Housing for the motor of a robot's shoulder joint. It ties the motor to the gear. All depths run rearward from the gear's rear face.

- Gear ring: bore 108, 2.5 deep to the teeth, outside 134. Twelve M6 screws on a 120 circle come through it and reach 9 past the face.
- Shaft bearing: 37 outside, 7 wide, front face at depth 0. A cap with four M2.5 screws on a 44 circle clamps it from the front.
- Stator, to be bonded in: 100 diameter, 28 long, front at 16.5. Its windings are 95 across, stand out 6 at each end and need 2 of air.
- Rear cover: seats at depth 54, with a spigot 100 in diameter and 1.5 long, and four M3 screws on a 106.5 circle.
- An earth lug on the outside, near the rear, under an M3 x 6 screw.

The whole unit must pass through a 135 mm bore. Shaft, stator and gear must share one axis. The motor is rated at 1 kW and sheds its heat through this part. 120 a year.

Everything here is round and must be concentric, so it is turned from 6061 bar, which also carries the heat away. The gear's pilot and the bearing seat are cut in one chucking, so their axes agree.

At the front, a ring of 107.95 mm stands 2 mm into the gear's 108 mm bore. Behind it a flange, 134 mm across and 10 mm thick, holds the twelve M6 threads and still passes the 135 mm bore.

The bearing seat is 6 mm deep for a 7 mm bearing, so the bearing stands 1 mm proud and the cap bears on it, not on the housing.

The barrel is 113 mm outside and 100.05 mm inside. Its 6.5 mm wall leaves 1.7 mm of metal on each side of the cover's M3 threads, on a 106.5 mm circle. The bore runs on past the stator to depth 8.5, which leaves the windings 2 mm of air at their end and 2.5 mm around them. A shoulder of 97 mm bore would stop the stator at its depth, but leave only 1 mm around them, where 2 mm is needed; instead, a gauge on the rear rim holds the stator 9.5 mm in while its bond cures. A radial M3 thread takes the earth lug. It comes through the wall over the windings, so its screw must be no longer than 6 mm. The part is anodised, with the contact faces masked.

The part in CadQuery (millimetres):

```python
"""Large motor housing. The gear's rear face, from which the brief's depths run, is z = -43; rearward is -z."""

import cadquery as cq

WINDING_GAP = 2
COVER_PILOT = 1.5
BALL_SHOULDER = 1.5
EARTH_TURN = 115
FIT = 0.05

# diameters and lengths
ball = (25, 37, 7)
gear, cup, cup_l = 135, 102, 53
flange_t = 8
motor_flange, motor = 10, 113
stator, stack, winding = 100, 28, 6

# bolt circles: diameter, count, hole
cap = (44, 4, 2.5)
through = (120, 12, 6)
rear = (106.5, 4, 3)

# The levels that follow from the sizes. z = 0 is the joint's seat in the casting, +z the output.
pilot = cup + 6
cup_top = flange_t + 2
gear_z = cup_top - cup_l
ball_z = gear_z - ball[2]
front_z = ball_z - BALL_SHOULDER
stack_z = front_z - WINDING_GAP - winding
cover_z = stack_z - stack - winding - WINDING_GAP - COVER_PILOT

z, bore, outer = gear_z, stator + 0.05, ball[1]


def level(height):
    return cq.Workplane("XY", origin=(0, 0, height))


def holes(bolts, height, depth, turn=0):
    """The holes of a bolt circle, from a level; a negative depth runs rearward."""
    d, count, hole = bolts
    return level(height).polarArray(d / 2, turn, 360, count).circle(hole / 2).extrude(depth)


# flange, pilot and barrel
flange = level(z).circle((gear - 1) / 2).extrude(-motor_flange).edges("%CIRCLE").chamfer(0.5)
spigot = level(z).circle((pilot - FIT) / 2).extrude(2).faces(">Z").edges().chamfer(0.3)
barrel = level(cover_z).circle(motor / 2).extrude(z - 1 - cover_z)
part = flange.union(spigot).union(barrel)

# no shoulder before the stator: its windings need the air
part = part.cut(level(cover_z).circle(bore / 2).extrude(front_z - cover_z))
part = part.faces("<Z").edges().chamfer(0.3)

# recess for the cup, and the ball bearing's seat
part = (
    part.cut(level(z - 1).circle((cup + 2) / 2).extrude(3))
    .cut(level(ball_z).circle(outer / 2).extrude(z - 1 - ball_z))
    .cut(level(front_z).circle((outer - 4) / 2).extrude(BALL_SHOULDER))
)
part = part.edges(cq.selectors.RadiusNthSelector(1)).edges(">Z").chamfer(0.5)

part = (
    part.cut(holes(through, z, -motor_flange))
    .cut(holes(cap, z - 1, front_z - z, 45))
    .cut(holes(rear, cover_z, 9, 45))
)

# the earth lug's screw, on the outside of the barrel
earth = (
    cq.Workplane("YZ", origin=(motor / 2, 0, stack_z - stack - 4))
    .circle(3 / 2)
    .extrude(-((motor - stator) / 2 + 1))
    .rotate((0, 0, 0), (0, 0, 1), EARTH_TURN)
)

result = part.cut(earth)
```
